The outer end of a pump cage needs a closure that users take off and refit by hand, with no pull above 70 N, and that also holds the impeller's end bearing. Datum is the shoulder on the cage where the closure seats. Outward from it the cage has a groove 29.3 mm across and 1.5 mm wide, then a 30 mm land with a chamfered end, 4.2 mm long in all. Its bore is 27 mm and its outside 33.2 mm. The bearing's rubber pad is 11.4 mm across and reaches 7.3 mm outward from the datum, with a 13.8 mm lip that rests on the datum plane. Service is in seawater, with soaks in weak acid. Two per pump, 40,000 a year.

Hand force decides the snap. A closed bead 0.3 mm high would stretch the whole skirt by 2%, near the yield of ABS. I use three lugs instead, each 15 degrees wide. The 1.5 mm skirt bends between them, and its bore of 30.4 mm leaves 0.2 mm round the land for that. The barbs have a ramp on both sides, so they ride on and off. The forces are still to be tested.

Behind each barb the lug has a plain face that centres the cap on the 30 mm land.

A tube in the middle, 11.2 mm in bore at the mouth and 10.9 mm at the bottom, squeezes the pad, and its rim supports the lip on the datum plane. It is 7.8 mm deep, so the pad does not bottom. The cap is 33.4 mm across and 9.5 mm long with a 4.5 mm rounded edge. It is injection moulded in ABS, and the low barbs strip off the core.

The part in CadQuery (millimetres):

```python
"""End cap. The skirt springs between its three lugs, so the cap goes on and comes off by hand."""

import cadquery as cq

PAD_R = 5.5
CAP_R, CAP_L, CAP_EDGE, CAP_WALL = 16.7, 9.5, 4.5, 1.7
SNAP_R = 15
BARB = 0.3
BARB_W = 1.5
LUGS, LUG_ARC, BARB_RAMP, CAP_BORE_R = 3, 15, 0.7, 15.2


def cap_lug():
    """A land that centres the cap on the cage, and a barb with a ramp on either side."""
    tip, top = SNAP_R - BARB, CAP_L - CAP_WALL - 1
    return (
        cq.Workplane("XZ")
        .polyline([(SNAP_R, 0), (CAP_BORE_R + 0.5, 0), (CAP_BORE_R + 0.5, top), (SNAP_R - 0.1, top), (SNAP_R, BARB_W),
                   (tip, BARB_W - BARB_RAMP), (tip, BARB_RAMP - 0.1)])
        .close()
        .revolve(LUG_ARC, (0, 0, 0), (0, 1, 0))
    )


floor = CAP_L - CAP_WALL
section = (
    cq.Sketch()
    .polygon([(CAP_BORE_R, 0), (CAP_R, 0), (CAP_R - 0.15, CAP_L), (0, CAP_L), (0, floor), (PAD_R - 0.05, floor), (PAD_R + 0.1, 0),
              (PAD_R + 1.3, 0), (PAD_R + 1.45, floor), (CAP_BORE_R - 0.12, floor), (CAP_BORE_R, 0)])
    .vertices(cq.selectors.NearestToPointSelector((CAP_R - 0.15, CAP_L, 0)))
    .fillet(CAP_EDGE)
    .reset()
    .vertices(cq.selectors.NearestToPointSelector((CAP_BORE_R - 0.12, floor, 0)))
    .fillet(CAP_EDGE - CAP_WALL)
    .reset()
)
cap = cq.Workplane("XZ").placeSketch(section).revolve(360, (0, 0, 0), (0, 1, 0))

lug = cap_lug()
for i in range(LUGS):
    cap = cap.union(lug.rotate((0, 0, 0), (0, 0, 1), i * 360 / LUGS - LUG_ARC / 2))

result = cap
```
